Three copper busbars end in lug pads, and this insulating piece holds them between two steel rails. The datum is midway between the rails, level with their tops, at the outer lug bolts (y = 0). The pads are 40 wide, at x = 0 and ±78, with undersides at z = 5. Each has M12 bolts at y = 0 and 44.45, with 18 mm heads 7.5 high and 24 x 2.5 washers underneath, tightened from above, and room for an M8 countersunk screw at y = 22.2. Lugs 56 wide rise to z = 63. M4 screws enter the rails at x = ±128, y = 0 and ±58. The rails leave ±112 between them, down to z = -18. A busbar tray, ±103 wide (±104.6 from z = 0 to 2.5) with its underside at z = -13 and its sides up to z = 24, must lap in from y = 98 to 78. A fault pushes each pad sideways with 7.9 kN; cables pull 750 N along y. Phases need 25.4 mm through air. Yearly need: 4,000.

The fault force and the heat of the lugs call for a stiff thermoset: glass polyester (SMC), compression moulded over three brass M8 inserts.

Each pad lies between two walls 6.5 thick, 6 high and 75 long, with 0.4 mm of play a side. One wall takes the whole push: 7,900 N x 3 mm / 528 mm³ = 45 MPa in bending. The insert between the lug bolts holds the pad down and takes the cables' pull.

Hexagon pockets of 18.5 mm under washer recesses keep the bolt heads from turning, so one spanner from the front is enough. Ribs 4 mm thick tie the pocket bosses together under the deck.

The lugs are only 22 mm apart. A wall between them rises 12 mm above their tops, which makes the way over it about 33 mm.

A socket at the far end takes the tray's nose. Its open end leans 4 degrees, so that the two mould halves can shut on each other there.

The part in build123d (millimetres):

```python
"""Mains base. A ribbed glass-polyester deck. Each pad is screwed to an insert, between two walls that take the 7.9 kN of a fault; hexagon pockets hold the lug bolts' heads.
Its origin is under the middle pad's outer hole, level with the top of the rails."""

import math
from build123d import *

SIDES = (-1, 1)
UP = (Align.CENTER, Align.CENTER, Align.MIN)
DRAFT, RIB_DRAFT = 1, 0.5  # mouldings and die castings
SHUT_DRAFT = 4  # at open ends, where a mould's halves shut on each other
WALL = 2.5
WALL_R = 1.2
RIB_R = 0.6
M4_CLEAR = 4.5
PAD_WASHER = (13, 24, 2.5)  # ISO 7089 M12
RAIL_OUT, RAIL_SCREW_X, RAIL_Z = 132.5, 128, 28
BAR_W = 40
BAR_T = 10
BAR_PITCH = 78
BAR_Z = 19
JOGGLE = 14
NEMA_PITCH = 44.45
NEMA_END = 16
LUG_Y, LUG_NUT_FLATS, LUG_HEAD_H = -300, 18, 7.5  # the pad's outer hole; M12
ANCHOR_DY = NEMA_PITCH / 2
PAD_INSERT = (13, 17, 11, 5)
BAR_TOP = BAR_Z + BAR_T
PAD_Z = BAR_TOP + JOGGLE
BASE_Z = 15
BASE_Y = (-222, 369)
MAINS_X, MAINS_Y, MAINS_Z, MAINS_EAR_Y, MAINS_EAR_W = 110.5, (-374, -202), 11, (-242, -300, -358), 26
DECK_END, MAINS_WALL_X, MAINS_WALL_Z, MAINS_WALL_T, MAINS_WALL_R, MAINS_RIB_T = -240, 107.7, 103, 5, 2.5, 4
PAD_WALL_T, PAD_WALL_H, PAD_PLAY, POCKET_PLAY, POCKET_BOSS_D, INSERT_BOSS_D = 6.5, 6, 0.4, 0.5, 29, 23


def outline(*corners):
    """A polygon that faces +z. A corner is (x, y), or (x, y, radius) if it is rounded."""
    points = [corner[:2] for corner in corners]
    area = sum(a[0] * b[1] - b[0] * a[1] for a, b in zip(points, points[1:] + points[:1]))
    with BuildSketch() as sketch:
        Polygon(*(points if area > 0 else points[::-1]), align=None)
        for x, y, radius in (corner for corner in corners if len(corner) == 3):
            fillet(sketch.vertices().sort_by_distance((x, y))[0], radius)
    return sketch.sketch


def symmetric(*half):
    """A polygon from its right half."""
    return outline(*half, *[(-x, *rest) for x, *rest in reversed(half)])


def along_y(section, y0, y1, mode=Mode.ADD):
    """Extrudes a section drawn in x and z."""
    extrude(Plane.XZ.offset(-y0) * section, y1 - y0, dir=(0, 1, 0), mode=mode)


def along_x(section, x0, x1, mode=Mode.ADD):
    """Extrudes a section drawn in y and z."""
    extrude(Plane.YZ.offset(x0) * section, x1 - x0, dir=(1, 0, 0), mode=mode)


def span(size, middle=0):
    return middle - size / 2, middle + size / 2


def drafted(xs, ys, zs, draft=RIB_DRAFT, radius=0):
    """A block that has its full size at the first z and narrows toward the second; a radius rounds all edges but those at the first."""
    width, length, height = (abs(b - a) for a, b in (xs, ys, zs))
    lean = height * math.tan(math.radians(draft))
    with BuildPart() as block:
        with Locations(Location((sum(xs) / 2, sum(ys) / 2, sum(zs) / 2), (math.copysign(90, zs[1] - zs[0]), 0, 0))):
            Wedge(width, height, length, lean, lean, width - lean, length - lean)
        if radius:
            fillet([edge for edge in block.edges() if abs(edge.center().Z - zs[0]) > height / 4], radius)
    return block.part


def tapered(section, zs, draft=DRAFT, radius=0):
    """An outline that has its full size at the first z and narrows toward the second, where a radius rounds it."""
    with BuildPart() as block:
        extrude(Plane.XY.offset(zs[0]) * section, abs(zs[1] - zs[0]), taper=draft)
        if radius:
            fillet(block.edges().group_by(Axis.Z)[-1], radius)
        if zs[1] < zs[0]:
            mirror(about=Plane.XY.offset(zs[0]), mode=Mode.REPLACE)
    return block.part


def rib(xs, ys, zs, draft=RIB_DRAFT):
    """A drafted rib that stands on a wall at the first z, with a root radius along both long sides and its foot sunk into that wall."""
    (t, length), height = sorted(abs(b - a) for a, b in (xs, ys)), abs(zs[1] - zs[0])
    foot, across = t / 2 + RIB_R + 0.1, abs(xs[1] - xs[0]) > abs(ys[1] - ys[0])
    with BuildPart() as blade:
        along_y(symmetric((foot, -RIB_R), (foot, 0), (t / 2, 0, RIB_R), (t / 2 - height * math.tan(math.radians(draft)), height)), *span(length))
        add(drafted(span(2 * foot + height), span(length), (-RIB_R, height), draft), mode=Mode.INTERSECT)
    return Pos(sum(xs) / 2, sum(ys) / 2, zs[0]) * Rot(0 if zs[1] > zs[0] else 180, 0, 90 * across) * blade.part


def boss(d, zs, draft=DRAFT, radius=0):
    """A round boss or core pin that has its full size at the first z and narrows toward the second, where a radius rounds it."""
    height = abs(zs[1] - zs[0])
    radii = (d / 2, d / 2 - height * math.tan(math.radians(draft)))
    with BuildPart() as cone:
        with Locations((0, 0, min(zs))):
            Cone(*(radii if zs[1] > zs[0] else radii[::-1]), height, align=UP)
        if radius:
            fillet(cone.edges().sort_by(Axis.Z)[-1 if zs[1] > zs[0] else 0], radius)
    return cone.part


def pair(xs):
    """A range of x and its mirror image."""
    return [xs, (-xs[1], -xs[0])]


def holes(points, d, zs, plane=Plane.XY, mode=Mode.SUBTRACT):
    """Round holes at points of a plane, between two heights above it."""
    with Locations(*[plane.location * Pos(*p, sum(zs) / 2) for p in points]):
        Cylinder(d / 2, abs(zs[1] - zs[0]), mode=mode)


BAR_X = (-BAR_PITCH, 0, BAR_PITCH)
TRAY_LEAN = 0.3


def insert_body(d, length, waist_d, waist_l):
    """A moulded-in insert before it is tapped; z = 0 is its face."""
    low, high = span(waist_l, -length / 2)
    with BuildPart() as body:
        revolve(Plane.XZ * outline((0, 0), (d / 2, 0), (d / 2, high), (waist_d / 2, high), (waist_d / 2, low), (d / 2, low), (d / 2, -length), (0, -length)), Axis.Z)
    return body.part


def tray_body(inner, under, wall, ys, end_drafts, rim):
    """A flanged tray before it is hollowed, drafted both ways from z = 0. end_drafts: those of its two ends under the flange;
    rim: the corners of its right side from the flange's edge upward."""
    (y0, y1), top = ys, rim[-1][1]
    lean, (lean0, lean1) = top * math.tan(math.radians(DRAFT)), (-under * math.tan(math.radians(draft)) for draft in end_drafts)
    with BuildPart() as body:
        along_y(symmetric((inner + wall, under, wall + WALL_R), (inner + wall + TRAY_LEAN, 0, WALL_R), *rim), y0, y1)
        along_x(outline((y0 + lean, top), (y0, 0), (y0 + lean0, under), (y1 - lean1, under), (y1, 0), (y1 - lean, top)), *span(2 * RAIL_OUT), Mode.INTERSECT)
    return body.part


MAINS_ENDS, MAINS_UNDER, DECK_T = [y - LUG_Y for y in MAINS_Y], MAINS_Z - RAIL_Z, PAD_Z - BAR_T - RAIL_Z
SOCKET_X, SOCKET_Y, SOCKET_FLOOR = MAINS_WALL_X - 1, DECK_END - LUG_Y, BASE_Z - 0.5 - RAIL_Z
BOLT_POCKETS, ANCHORS = [(x, y) for x in BAR_X for y in (0, NEMA_PITCH)], [(x, ANCHOR_DY) for x in BAR_X]


def mains_socket():
    """The room for the busbar tray's nose."""
    return drafted(span(2 * SOCKET_X), (SOCKET_Y, MAINS_ENDS[1] + 2 * WALL), (DECK_T, SOCKET_FLOOR), DRAFT, WALL_R)


def mains_coring():
    """What is cored out under the deck: it leaves a cross rib through each row of bosses, and one at the pads' ends."""
    ribs = (MAINS_ENDS[0] + MAINS_RIB_T / 2, -ANCHOR_DY, 0, ANCHOR_DY, NEMA_PITCH, SOCKET_Y - MAINS_RIB_T / 2)
    pocket_end = DECK_T - PAD_WASHER[2] - LUG_HEAD_H - MAINS_RIB_T
    with BuildPart() as coring:
        add([drafted(span(2 * (MAINS_X - MAINS_RIB_T)), (a + MAINS_RIB_T / 2, b - MAINS_RIB_T / 2), (MAINS_UNDER, 0), DRAFT, WALL_R) for a, b in zip(ribs, ribs[1:])])
        with Locations(*BOLT_POCKETS):
            add(boss(POCKET_BOSS_D, (1, pocket_end), DRAFT, WALL_R), mode=Mode.SUBTRACT)
        with Locations(*ANCHORS):
            add(boss(INSERT_BOSS_D, (1, MAINS_UNDER - 1)), mode=Mode.SUBTRACT)
    return coring.part


def head_pockets():
    """Each holds a lug bolt's head against the nut's torque, under a recess for its washer."""
    seat = DECK_T - PAD_WASHER[2]
    with BuildSketch() as head:
        RegularPolygon((LUG_NUT_FLATS + POCKET_PLAY) / 2, 6, major_radius=False)
        fillet(head.vertices(), RIB_R)
    with BuildPart() as pocket:
        add([boss(PAD_WASHER[1] + 2 * POCKET_PLAY, (DECK_T, seat)), tapered(head.sketch, (seat, seat - LUG_HEAD_H - 0.3))])
    return [Pos(*place) * pocket.part for place in BOLT_POCKETS]


(y0, y1), top, out, side = MAINS_ENDS, MAINS_WALL_Z - RAIL_Z, MAINS_WALL_X + MAINS_WALL_T + 1, BAR_W / 2 + PAD_PLAY
ears = [y - LUG_Y for y in MAINS_EAR_Y]
with BuildPart() as base:
    add(tray_body(MAINS_X - TRAY_LEAN, MAINS_UNDER, 0, MAINS_ENDS, (DRAFT, SHUT_DRAFT), [(out, 0), (out - DECK_T * math.tan(math.radians(DRAFT)), DECK_T)]))
    add([drafted(xs, span(MAINS_EAR_W, y), (0, DECK_T), DRAFT) for xs in pair((out - 1, RAIL_OUT)) for y in ears])
    add([mains_socket(), mains_coring()], mode=Mode.SUBTRACT)
    add([rib(xs, (y0 + 0.5, y1 - 0.5), (DECK_T, top), DRAFT) for xs in pair((MAINS_WALL_X, MAINS_WALL_X + MAINS_WALL_T))])  # outer walls
    for x in span(BAR_PITCH):  # phase walls; they run on into the socket
        wall = rib(span(MAINS_WALL_T + 0.5, x), (y0 + 0.5, BASE_Y[0] - 1 - LUG_Y), (SOCKET_FLOOR, top), DRAFT)
        add(wall - drafted(span(BAR_W, x), (y0 - 1, SOCKET_Y - 1), (MAINS_UNDER, 1)))
        fillet(base.edges(Select.NEW).filter_by(Axis.Y).filter_by_position(Axis.Z, *span(0.1, DECK_T)), MAINS_WALL_R)  # its roots on the deck
        fillet(base.edges().filter_by_position(Axis.X, *span(2 * MAINS_WALL_T, x)).sort_by_distance((x, SOCKET_Y, SOCKET_FLOOR / 2))[:2], RIB_R)  # and on the socket's back
    with Locations(*[(x, 0) for x in BAR_X]):
        add([rib(xs, (-NEMA_END, SOCKET_Y - 1), (DECK_T, DECK_T + PAD_WALL_H), DRAFT) for xs in pair((side, side + PAD_WALL_T))])
    add(head_pockets(), mode=Mode.SUBTRACT)
    with Locations(*[(x, y, DECK_T) for x, y in ANCHORS]):
        add(insert_body(*PAD_INSERT), mode=Mode.SUBTRACT)
    holes([(s * RAIL_SCREW_X, y) for s in SIDES for y in ears], M4_CLEAR, (0, DECK_T))

result = base.part
```
